The rotor core of an eight-pole servo motor carries the magnets and passes their flux. It is 240 mm long, in six rows of 40 mm, and is supplied in units 5 mm long: 48 a motor, 96,000 a year.

All sizes are from the shaft's axis. The shaft's seat is 72.06 mm in diameter. Two keys, 10 mm wide and opposite each other, run the full length and reach radius 39. Eight arc magnets sit on each row; their inner faces have radius 49.03, and each spans 42.5°. They are bonded on, and need to be spaced evenly without a fixture. Against the keys, the rows' magnets must stand at 0, 5, 10, 10, 5 and 0°. One part number has to serve every row.

The field in the gap is about 0.9 T at radius 57.5. Peak torque is 221 N m at up to 2,000 rpm, with the rotor near 120 °C.

Each unit is ten 0.5 mm sheets of M400-50A, bonded into a 5 mm pack. Bore, keyways and outline are stamped together, so they stay concentric.

The outside is 98 mm, which leaves 0.03 mm for glue under the magnets. The 72 mm bore is 0.06 mm smaller than the shaft's seat, for a shrink fit.

One sheet serves all rows because it has three pairs of keyways, at 0, 40 and 80°. Magnets repeat every 45°, so moving the sheet on by one pair turns the magnets by 45 − 40 = 5°. Opposite pairs also keep it balanced. Each keyway is 10.1 mm wide and reaches radius 39.3, clear of the key's top.

Behind a keyway's corners 9.4 mm of iron remains. Half a pole's flux there gives 0.9 × 57.5 / 4 / 9.4 = 1.4 T, which the steel carries easily.

Eight ribs, 1.6 mm wide and 1.2 mm high, stand in the 2.1 mm gaps between magnets and space them.

The model, in CadQuery:

```python
"""Rotor lamination."""

import cadquery as cq

FOIL, PACK = 0.5, 10
SHEET = PACK * FOIL
POLES, ROW_SKEW, ROW_STEPS = 8, 5, (0, 1, 2, 2, 1, 0)
CORE_D, CORE_BORE, SPACER_W, SPACER_H = 98, 72, 1.6, 1.2
CORE_KEY_W = 10
KEYWAY_W, KEYWAY_TO = CORE_KEY_W + 0.1, CORE_BORE / 2 + 3.3
ROW_ANGLES = [(ROW_SKEW - 360 / POLES) * step for step in ROW_STEPS]  # each row is turned until its pair of keyways meets the keys

# ribs that space the magnets
ribs = (
    cq.Workplane("XY")
    .polarArray(CORE_D / 2, 180 / POLES, 360, POLES)
    .rect(2 * SPACER_H, SPACER_W)
    .extrude(SHEET)
    .edges("|Z")
    .fillet(0.3)
)
keyways = (
    cq.Workplane("XY")
    .rect(KEYWAY_W, 2 * KEYWAY_TO)
    .extrude(SHEET)
    .edges("|Z")
    .fillet(0.3)
)

sheet = (
    cq.Workplane("XY")
    .circle(CORE_D / 2)
    .circle(CORE_BORE / 2)
    .extrude(SHEET)
    .union(ribs)
)
for angle in sorted(set(ROW_ANGLES)):
    sheet = sheet.cut(keyways.rotate((0, 0, 0), (0, 0, 1), -angle))

result = sheet
```
